A 10:1 planetary stage in a robot gripper needs its fixed internal gear; 300 are made a year.

- Meshes with three planets of 48 teeth, module 0.3, 20° pressure angle, profile shift −0.35, on a 9 mm radius; each is 4 mm wide, with a 0.3 mm chamfer on the rear tips of its teeth
- The sun has 12 teeth, so the ring needs 108
- Sits in an aluminium case: bore 35 H6, against a shoulder with a 32 mm opening, 4.2 mm behind the planets' front faces
- Must not turn in the case at 3.2 N·m, with the case at 75 °C
- The case can be warmed to 150 °C for assembly
- At final assembly the ring slides blind over the planets, front end first
- Runs in grease

Each planet puts about 3.2 / 3 / 0.0162 = 66 N on the teeth. The chamfers on the ring's and the planets' teeth leave 4 − 0.5 − 0.3 = 3.2 mm of width at full depth. Over this width at module 0.3, with a form factor of 2.5, the root sees about 170 MPa. Tempered 42CrMo4 carries that without hardening, and a ring this thin would warp in a quench. It is turned from tube and the teeth are broached straight through.

The outside is 35.08 h6, which gives 0.048 to 0.08 mm of interference, enough to stay tight when the warm case grows. No keys or screws are needed, and 1.07 mm of steel remains behind the tooth roots.

The ring is 4.2 mm wide and ends level with the planets' front faces. A 0.5 mm chamfer on the front tips of the teeth guides the planets in. A 0.3 mm chamfer on the rear outside edge starts the ring in its bore.

The part in CadQuery (millimetres):

```python
"""Ring gear. +z points to the front; the rear face, which lies on the case's shoulder, is at z = 29.7."""

import math
import cadquery as cq

LEAD_IN = 0.3
HOUSING_TOP = 41
LIP_T = 0.8
OUTPUT_B = 5
OUTPUT_TOP = HOUSING_TOP - LIP_T
OUTPUT_Z = OUTPUT_TOP - OUTPUT_B
MODULE, PRESSURE_ANGLE, SHIFT, BACKLASH = 0.3, 20, 0.35, 0.03
RING_TEETH = 108
PLANET_BEARING = (3, 10, 4)  # 623: bore, outside, width
PLANET_Z = 29.9
PLANET_TOP = PLANET_Z + PLANET_BEARING[2]
RING_D, RING_Z, RING_SHRINK = 35, 29.7, 0.08  # the ring stays tight in a warm case
RING_LEAD = 0.5


def polar(r, angle):
    return (r * math.cos(math.radians(angle)), r * math.sin(math.radians(angle)))


def turned(profile):
    """The solid that (radius, z) points sweep about z."""
    return cq.Workplane("XZ").polyline(profile).close().revolve(360, (0, 0, 0), (0, 1, 0))


def tooth_outline(teeth, shift, tip, root, backlash):
    """For each tooth: root, three points up its involute flank, and the same down the other flank."""
    alpha, pitch_r = math.radians(PRESSURE_ANGLE), MODULE * teeth / 2
    base_r = pitch_r * math.cos(alpha)
    thick = MODULE * (math.pi / 2 + 2 * shift * math.tan(alpha)) - backlash
    involute = lambda a: math.tan(a) - a
    half = lambda r: math.degrees(thick / (2 * pitch_r) + involute(alpha) - involute(math.acos(min(base_r / r, 1))))
    start = max(base_r, root + 0.1 * MODULE)
    radii = (root, start, (start + tip) / 2, tip)
    return [[polar(r, 360 * k / teeth + side * half(r)) for side in (-1, 1) for r in radii[::-side]] for k in range(teeth)]


def gear_wire(outline):
    wire = cq.Workplane("XY").moveTo(*outline[-1][-1])
    for tooth in outline:
        wire = (
            wire.lineTo(*tooth[0])
            .lineTo(*tooth[1])
            .threePointArc(tooth[2], tooth[3])
            .lineTo(*tooth[4])
            .threePointArc(tooth[5], tooth[6])
            .lineTo(*tooth[7])
        )
    return wire.close()


C = LEAD_IN
RING_R = (RING_D + RING_SHRINK) / 2
RING_TIP_R = MODULE * (RING_TEETH / 2 - 0.9 - SHIFT)
RING_OUTSIDE = [(RING_R - C, RING_Z), (RING_R, RING_Z + C), (RING_R, PLANET_TOP)]
RING_INSIDE = [
    (RING_TIP_R + RING_LEAD, PLANET_TOP),
    (RING_TIP_R - RING_LEAD, PLANET_TOP - 2 * RING_LEAD),
    (0, PLANET_TOP - 2 * RING_LEAD),
]
RING_GAPS = tooth_outline(RING_TEETH, -SHIFT, MODULE * (RING_TEETH / 2 + 1.25 - SHIFT), RING_TIP_R, -BACKLASH)

gaps = gear_wire(RING_GAPS).extrude(OUTPUT_Z, combine=False)
result = turned([(0, RING_Z), *RING_OUTSIDE, *RING_INSIDE]).cut(gaps)
```
